- Leads dry nitrogen at 0.2 bar gauge from a soft hose into the side of a hand valve.
- Datum: the valve's axis, distances outward along the gas line.
- Valve body: 304L, 32 across, with an 8.3 socket whose floor is at 13; a 4 mm hole continues inward.
- Hose: polyurethane, 6 bore, 10 outside. Its end comes to 48. A spring clip 5 wide sits at 52 to 57.
- The hose comes off for bakes at 150 °C.
- Load: a 100 N sideways knock at the outer end.
- 40 a year.

The hose begins at 48 and its clip ends at 57, and a barb must lie beyond the clip. That makes the tube 49 long, ending 62 from the valve's axis, and the knock acts 46 mm from the body.

An 8 mm tube with a 4 mm bore has a section modulus of 47 mm³: 100 x 46/47 = 98 MPa, below 304L's 170 yield. At the hose tail's 6.2 diameter all the way, the root would see about 240 and bend. So only the last 14 mm are turned down.

The tail of 6.2 fills the 6 mm hose, and a 6.8 barb over the last 4 mm holds it, with the clip just behind. The barb tapers to 5.6 at its tip so that the hose starts easily. The 4 mm bore matches the hole in the body. 304L welds to the body with a fillet outside.

The model, in CadQuery:

```python
"""Inlet tube. A thick tube, turned down to a barbed tail for a hose of 6 bore.

z = 0 is its inner end, on the socket's floor, 13 from the valve's axis; z runs outward.
"""

import cadquery as cq

INLET_D = 8
INLET_FROM = 13
INLET_L = 49
INLET_BORE = 4
TAIL_D, BARB_D, BARB_TIP, BARB_L = 6.2, 6.8, 5.6, 4
HOSE_FROM = 48
TAIL_FROM = HOSE_FROM - INLET_FROM

bore, barb = INLET_BORE / 2, INLET_L - BARB_L

result = (
    cq.Workplane("XZ")
    .polyline([(bore, 0), (INLET_D / 2, 0), (INLET_D / 2, TAIL_FROM), (TAIL_D / 2, TAIL_FROM), (TAIL_D / 2, barb),
               (BARB_D / 2, barb), (BARB_TIP / 2, INLET_L), (bore, INLET_L)])
    .close()
    .revolve(360, (0, 0, 0), (0, 1, 0))
)
```
